A laboratory rack's housing hangs between two plastic arms and must stay at any angle. This part is the pivot pin at one end, and one of the two rubbing faces there.

- Datum: the arm's outer face; depths run inward.
- A plain bush of 8 mm bore lies in the arm from 0.4 to 5.9, in a hole of 10.
- The housing begins at 5.9. Its blind socket is 8.15 across with flats 6.5 apart, and ends at 9.3.
- The pin turns with the housing and can slide in the socket.
- An M3 screw with a 9 mm washer passes through and draws the part onto the arm with 6 to 9 N. Rubbing there should give about 12 N mm at 6 N, with friction of 0.3.
- The arm's end is 21 wide.
- Up to 100 N across the pin. Magnets are near. Wiped with ethanol.
- 4,000 a year.

Friction decides the head. At 6 N and 0.3, a torque of 12 N mm needs a mean radius of about 6.5 mm. A 16 mm boss rubbing outside the 10 mm hole gives just that, and fits the arm's end. It is 3.5 thick and seats the washer.

The spigot is 7.95 across, to run in the 8 bore, and 8.9 long. It enters the socket by 3.0 and stops 0.4 short of its bottom, so the boss always meets the arm first, even after some wear. Two flats, 6.3 apart over the last 3.6 mm, key it to the housing and leave it free to slide. A 3.2 hole passes the screw.

Aluminium isn't drawn to the magnets, and anodising gives it a hard rubbing face. At this volume it is turned from bar, with spigot, shoulder and bore in one chucking so that they run true; the flats are milled afterwards. The spigot's end is chamfered to find the bush.

CAD program (build123d, mm):

```python
"""Pivot bush. The boss stands on z = 0; the spigot below it runs in the plain bush and is keyed in the housing, free to slide."""

from build123d import *

UP = (Align.CENTER, Align.CENTER, Align.MIN)
LENGTH = 150
WALL = 2.5
INSIDE_L = LENGTH - 2 * WALL
ARM_T = 4.5
BOSS_D, BOSS_T, BUSH_CHAMFER = 16, 3.5, 0.3
SCREW_HOLE = 3.2
PIVOT_D = 8
FLANGE_T = 1
SPIGOT_D, KEY_AF, KEY_L, FIT, END_GAP = 7.95, 6.5, 3.6, 0.2, 0.4
END_PAD = 0.9
PAD = 0.2
FLANGE_X = LENGTH / 2 + END_PAD
PAD_X = FLANGE_X + FLANGE_T
ARM_X = PAD_X + PAD + ARM_T
BOSS_X = ARM_X + PAD
BUSH_L = BOSS_X - INSIDE_L / 2 - END_GAP

with BuildPart() as bush:
    Cylinder(BOSS_D / 2, BOSS_T, align=UP)
    with Locations((0, 0, -BUSH_L)):
        Cylinder(SPIGOT_D / 2, BUSH_L, align=UP)
    rims = bush.edges().filter_by(GeomType.CIRCLE).sort_by(Axis.Z)
    chamfer([rims[0], rims[-1]], BUSH_CHAMFER)
    Hole(SCREW_HOLE / 2)
    with Locations((0, 0, -BUSH_L)), GridLocations(0, KEY_AF - FIT + PIVOT_D, 1, 2):  # two flats
        Box(PIVOT_D, PIVOT_D, KEY_L, align=UP, mode=Mode.SUBTRACT)

result = bush.part
```
